- Upright web of an arm that reaches back from a loader's carriage and carries the moving end of a drag chain.
- Datum: rear face of the mounting flange and the arm's top; distances run outward and down.
- Root: welded to the flange, 44 wide, 50 high.
- Far end: a pad 125 × 44 × 6 mm, from 220.5 to 345.5 mm, its top level with the arm's. Two fillets along its middle 70 mm only hold it to the web. M5 screw heads hang under it, 10 mm either side of the arm's centre.
- Two cables, 10 and 7 mm thick, run along the top near the root and must be tied there.
- The chain's tray lies 130 mm below the top.
- Load at the pad's middle: 50 N down, 60 N sideways at an emergency stop.
- Yearly need 60.

Sideways load decides the thickness, because a flat web is weak that way. The web is 8 mm thick. At the first tie hole, 60 N × 271 mm bends a section of 40.7 × 8 mm at about 37 MPa. The screw heads under the pad pass it with 1.75 mm each side, so it could hardly be thicker. A fillet has no room in that gap, so the pad's two fillets end 12 mm short of the heads.

Bending falls off toward the pad, so the web tapers from 50 mm at the flange to 12 mm below the top at its tip. A 6 mm step over the last 125 mm lets the pad lie level with the top edge.

Two 8 mm holes, 12 mm below the top and 100 mm apart, take the cable ties. The cables rest on a cut edge, so the outline's edges are chamfered 0.5 mm on the mill. The web is S235, cut by laser in one flat piece, welded and painted with the arm.

The part in CadQuery (millimetres):

```python
"""Arm web."""

import cadquery as cq

EDGE_BREAK = 0.5
BEAM_D = 100
RAIL_T = 24
PLATE_GAP = 3
PLATE_X = BEAM_D / 2 + RAIL_T + PLATE_GAP
X_CHAIN_X = -212
BRACKET_T, ARM_T = 6, 8
ARM_FLANGE = (44, 50)
ARM_PAD_L = 125
ARM_TIP_H = 12
ARM_TIES = (12, 112)
ARM_L = PLATE_X - BRACKET_T - X_CHAIN_X + ARM_PAD_L / 2
TIE_HOLE_D, TIE_HOLE_DROP = 8, 12

ARM_OUTLINE = [(0, 0), (0, -ARM_FLANGE[1]), (ARM_L, -ARM_TIP_H), (ARM_L, -BRACKET_T), (ARM_L - ARM_PAD_L, -BRACKET_T), (ARM_L - ARM_PAD_L, 0)]
TIE_HOLES = [(x, -TIE_HOLE_DROP) for x in ARM_TIES]

result = (
    cq.Workplane("XY")
    .polyline(ARM_OUTLINE)
    .close()
    .extrude(ARM_T)
    .faces("|Z")
    .edges()
    .chamfer(EDGE_BREAK)
    .faces(">Z")
    .workplane(origin=(0, 0, 0))
    .pushPoints(TIE_HOLES)
    .hole(TIE_HOLE_D)
)
```
